Three hundred times a year we wind a 24 V, 25 W brake coil, 730 turns of 0.4 mm enamelled wire, and drop it into a ring-shaped groove in a steel magnet body, where it is potted. The groove is 60 mm inside, 86 mm outside and 17 mm deep; the lead comes in through a 7 mm hole in the outer wall, centred 9.3 mm above the groove's bottom. The former must keep the wire off the steel, and nothing may stand out of the groove, because the armature closes on the face beside it.

Wire space is the scarce thing here, so the walls are thin: 1.2 mm for the core and both flanges. With a 60.5 mm bore, 85.5 mm flanges and 16 mm of height, a coil wound to 84 mm has a section of 10.5 x 13.6 mm, or 143 mm². The copper takes 730 x 0.126 = 92 mm², a fill of 64%, which an ordinary layered winding reaches.

The bobbin has 0.25 mm of play at each wall, so it drops into the groove, and resin fills the rest. It ends 1 mm below the pole face, clear of the armature. The outer side is open between the flanges, where the lead's hole meets the coil. The edges that enter the groove first are chamfered.

At 300 a year I print it in PA12 from powder. That needs no mould, and the undercut between the flanges needs no supports.

The model, in CadQuery:

```python
"""Bobbin. Former of the brake coil, potted in the groove

z = 0 is the end at the groove's mouth; the chamfered end, z = 16, sits on the groove's bottom.
"""

import cadquery as cq

EDGE = 0.3  # chamfer on holes and small edges
GROOVE_ID = 60
GROOVE_OD = 86
BOBBIN_H = 16
BOBBIN_WALL = 1.2
BOBBIN_PLAY = 0.5

bore, rim = GROOVE_ID + BOBBIN_PLAY, GROOVE_OD - BOBBIN_PLAY
core = bore + 2 * BOBBIN_WALL

bobbin = (
    cq.Workplane("XZ")
    .polyline([
        (bore / 2, 0),
        (rim / 2, 0),
        (rim / 2, BOBBIN_WALL),
        (core / 2, BOBBIN_WALL),
        (core / 2, BOBBIN_H - BOBBIN_WALL),
        (rim / 2, BOBBIN_H - BOBBIN_WALL),
        (rim / 2, BOBBIN_H),
        (bore / 2, BOBBIN_H),
    ])
    .close()
    .revolve(360, (0, 0), (0, 1))
    .faces(">Z")
    .edges()
    .chamfer(EDGE)
)

result = bobbin
```
